Cooling water (2 L/min, 20 °C, up to 4 bar) reaches the base of a crystal sensor head in a vacuum coater through this tube, of which 200 are needed a year. Measured from the floor of the base's socket, 6.4 mm in bore and 4 mm deep, its far end lies 328.6 mm up and 48.2 mm to one side, and points 35.5° from upright into an equal socket in a quarter-inch fitting; both sockets open onto 4.6 mm passages. The first 180 mm must stay straight and upright, because the head's cover slides up it through a 7.6 mm hole, and the tube sees 1e-7 mbar outside, a 130 °C bakeout and a leak limit of 1e-9 mbar·L/s.

The tube has to carry 2 L/min between two fixed sockets without leaking into the vacuum, and leave the cover a straight path. I take 6.35 mm 304L tube, CNC bent and furnace brazed at both ends; the low-carbon grade suits the brazing heat, and 0.05 mm of play in the sockets leaves room for filler. A 0.9 mm wall gives a 4.55 mm bore, close to the 4.6 mm passages, so the water runs at about 2 m/s (33,300 mm³/s / 16.3 mm²). With vacuum outside, 5 bar stresses the wall by only 1.3 MPa (0.5 × 4.55 / 1.8).

The first bend starts about 186 mm up, beyond the cover's travel. The lean is made in two bends, 10° and then 25.5°, in one plane and both at 19 mm radius, so one bending tool does the whole tube. Some 49 mm stays straight at the far end, ample for the 4 mm socket.

CAD program (CadQuery, mm):

```python
"""Inlet tube."""

from math import cos, radians, sin, tan
import cadquery as cq

TUBE_D = 6.35
TUBE_WALL = 0.9
BEND_R = 19
INLET_RUNS = [(188, 0), (98.5, 10), (53.5, 35.5)]  # length to the next corner, angle from upright


def corners(runs):
    path = [(0, 0)]
    for length, angle in runs:
        path.append((path[-1][0] + length * sin(radians(angle)), path[-1][1] + length * cos(radians(angle))))
    return path


runs = INLET_RUNS
wall = TUBE_WALL

points = corners(runs)
path = cq.Workplane("XZ").moveTo(*points[0])
for (x, z), (_, before), (_, after) in zip(points[1:], runs, runs[1:]):
    a, b = radians(before), radians(after)
    trim = BEND_R * tan(abs(b - a) / 2)  # from the corner to each end of the bend
    path = path.lineTo(x - trim * sin(a), z - trim * cos(a)).tangentArcPoint(
        (x + trim * sin(b), z + trim * cos(b)), relative=False
    )
path = path.lineTo(*points[-1]).wire()

result = cq.Workplane("XY").circle(TUBE_D / 2).circle(TUBE_D / 2 - wall).sweep(path)
```
